A fan hangs below a fixed plate on four posts, each carried by a coil spring that stands on top of the plate. One such piece at each post seats the spring and stops the fan in transport. That makes 12,000 a year.

On the post's axis, z = 0 at the plate's top face, in mm:
- Plate: 1.5 thick, hole 13 across.
- Post: 7.1 across; it must hang free.
- Spring: inner diameter 13.8, outer 16; its lower end is at z = 1.5; 7.9 N.
- Above: a washer on the post, with a 13.6 shoulder that ends at z = 11.5. It may sink by 1.8.
- Below: the fan's own plate, top face at z = −7.5. It may rise by 1.2.
- Sideways the post may move by 0.9.
- Stops must be soft. Fitted by hand, without tools or glue.
- Warm air with traces of ozone.

Seat and stops can be one round piece of silicone, which stays soft in ozone. It is compression moulded, and soft enough for its undercut to strip from the mould.

- Fixing: a groove 13 mm across and 1.5 wide takes the plate's edge. Below it the button is 14.4 mm across and tapers to 12.4, so a thumb can push it through the hole.
- Seat: a flange 18 mm across and 1.5 thick carries the spring, and a 13.6 mm pilot centres it.
- Side stop: the bore is 8.9 mm, which gives the 7.1 mm post 0.9 all round.
- End stops: the sleeve ends at z = 9.7, 1.8 under the washer's shoulder, and the button at z = −6.3, 1.2 above the fan's plate.

Above the pilot the sleeve narrows to 11.6 mm, so the spring's coils do not rub on it. A small chamfer at the lower end of the bore leads the post in.

The model, in CadQuery:

```python
"""Rubber mount. It is buttoned into the head plate and seats a spring. The standoff hangs free in it; its bore and its two ends are the fan's stops."""

import cadquery as cq

SHEET_T = 1.5
STANDOFF_HOLE = {3: 4.2, 4: 7.1, 5: 7.1}  # self-clinching standoffs
HEAD_Z = 905
MOTOR_Z = 896
MOTOR_PLATE_T = 3
MOUNT_L = 25
MOUNT_D = 18
MOUNT_NECK = 13
MOUNT_FLANGE = 1.5
MOUNT_PILOT = 13.6
MOUNT_PLAY, MOUNT_TRAVEL = 0.9, (-1.8, 1.2)  # then the rubber stops the fan, before its impeller reaches the inlet ring

bore, neck, pilot, seat = STANDOFF_HOLE[5] / 2 + MOUNT_PLAY, MOUNT_NECK / 2, MOUNT_PILOT / 2, MOUNT_FLANGE
plate = MOTOR_Z - HEAD_Z - SHEET_T
bottom, top = plate + MOTOR_PLATE_T + MOUNT_TRAVEL[1], plate + MOUNT_L - 2 * seat + MOUNT_TRAVEL[0]
button = [(bore, bottom), (neck - 0.3, bottom), (neck + 0.7, -SHEET_T - 1), (neck + 0.7, -SHEET_T), (neck, -SHEET_T), (neck, 0)]
sleeve = [(MOUNT_D / 2, 0), (MOUNT_D / 2, seat), (pilot, seat), (pilot, 2 * seat), (pilot - 0.7, 2 * seat + 0.7), (pilot - 1, top), (bore, top)]
mount = (
    cq.Workplane("XZ")
    .polyline(button + sleeve)
    .close()
    .revolve(360, (0, 0, 0), (0, 1, 0))
    .faces("<Z")
    .edges(cq.selectors.RadiusNthSelector(0))
    .chamfer(0.4)
)

result = mount
```
